This member carries a drone's motor out from the hub, with the leads to the motor's speed controller inside it. 480 are needed a year.

Distances run outward from the hub's face:
- The motor's axis is at 427 mm. It pulls up with 70 N and twists about its vertical axis with up to 2.5 N m.
- The hub fitting has a pocket 18.3 mm square, from -29 to 14 mm; it is open below from -14 mm outward, and above from -8 mm inward. The motor housing has a pocket of the same width and height from 341 to 371 mm. Each opens into a cable room at its inner end. Both are bonded, with 0.15 mm of glue at each flank; this member lies against their roofs.
- M2.5 screws cross the hub joint at 7.5 mm: one on top in the middle, and two in each side, 4.5 mm above and below the axis. One more enters the top at 350.3 mm.
- The screws hold in nut blocks 14.6 mm square, pushed in from the ends.
- The motor must stand upright without adjustment.

Square pockets and square nut blocks call for a square tube, and its flats also set the motor upright. I take 18 mm 6061-T6 stock with 1.5 mm walls: it fills the pockets less the glue, and its 15 mm bore passes the nut blocks.

The worst bending is at the hub joint's screws: 70 N x 0.42 m = 29 N m. With the 2.9 mm holes taken out, the section there sees about 75 MPa, far below the alloy's yield of roughly 240 MPa, and the bonded fitting helps.

The tube is 395 mm long. It starts 26 mm inside the hub's face and ends at 369 mm, so the pockets hold 40 mm of it at the hub and 28 mm at the motor, and its ends stop 3 mm and 2 mm short of the cable rooms. It is sawn to length. The six holes are drilled in a jig, since those at the two ends must line up with fittings that are already drilled.

The model, in build123d:

```python
"""Arm tube. x runs outward from its inner end, which lies 26 inside the hub's face; z runs up from its axis."""

import math
from build123d import *

ADD, CUT = Mode.ADD, Mode.SUBTRACT
FRONT = Plane((0, 0, 0), (1, 0, 0), (0, -1, 0))  # sketch x, z; depth toward -y
SIDE = Plane.YZ  # sketch y, z; depth along +x
CLEAR = {2: 2.4, 2.5: 2.9, 3: 3.4, 4: 4.5}
HUB_HALF = 114
HUB_CORNER = 46
FACE = (2 * HUB_HALF - HUB_CORNER) / math.sqrt(2)  # from the middle to a diagonal face
ROOT_SCREW_X, ROOT_SCREW_Z = 7.5, 4.5
MOTOR_R = 556
TUBE, TUBE_WALL, TUBE_L, TUBE_IN = 18, 1.5, 395, 26
POD_TUBE_SCREW = -77


def rounded_corner(before, corner, after, r):
    """Where an arc of radius r leaves one leg of a corner, its middle, and where it meets the other."""
    u, v = (before - corner).normalized(), (after - corner).normalized()
    half = math.radians(u.get_angle(v)) / 2
    return corner + u * (r / math.tan(half)), corner + (u + v).normalized() * (r / math.sin(half) - r), corner + v * (r / math.tan(half))


def outline(points, r=0):
    """A polygon with its corners rounded by r, or by a point's third number."""
    if sum(a[0] * b[1] - a[1] * b[0] for a, b in zip(points, points[1:] + points[:1])) < 0:
        points = points[::-1]
    spots, radii = [Vector(*p[:2]) for p in points], [p[2] if len(p) > 2 else r for p in points]
    corners = [rounded_corner(spots[i - 1], p, spots[(i + 1) % len(spots)], radii[i]) if radii[i] else (p,) for i, p in enumerate(spots)]
    edges = []
    for corner, following in zip(corners, corners[1:] + corners[:1]):
        if len(corner) == 3:
            edges.append(Edge.make_three_point_arc(*corner))
        if (corner[-1] - following[0]).length > 1e-6:
            edges.append(Edge.make_line(corner[-1], following[0]))
    return Face(Wire(edges))


def pad(sketch, z0, z1, mode=ADD, on=Plane.XY):
    extrude(on.offset(z0) * sketch, amount=z1 - z0, dir=on.z_dir, mode=mode)


def block(x0, x1, y0, y1, z0, z1, r=0, mode=ADD, on=Plane.XY):
    pad(outline([(x0, y0), (x1, y0), (x1, y1), (x0, y1)], r), z0, z1, mode, on)


def boss(places, d, z0, z1, mode=ADD, on=Plane.XY):
    with Locations(*[on.location * Pos(x, y, (z0 + z1) / 2) for x, y in places]):
        Cylinder(d / 2, abs(z1 - z0), mode=mode)


def bore(places, d, z0, z1, on=Plane.XY):
    boss(places, d, z0, z1, CUT, on)


TUBE_HOLES = (TUBE_IN + ROOT_SCREW_X, MOTOR_R + POD_TUBE_SCREW - FACE + TUBE_IN)

with BuildPart() as tube:
    block(-TUBE / 2, TUBE / 2, -TUBE / 2, TUBE / 2, 0, TUBE_L, 1, on=SIDE)
    inner = TUBE / 2 - TUBE_WALL
    block(-inner, inner, -inner, inner, 0, TUBE_L, 0, CUT, SIDE)
    bore([(x, 0) for x in TUBE_HOLES], CLEAR[2.5], 0, TUBE)
    bore([(TUBE_HOLES[0], s * ROOT_SCREW_Z) for s in (-1, 1)], CLEAR[2.5], -TUBE, TUBE, FRONT)

result = tube.part
```
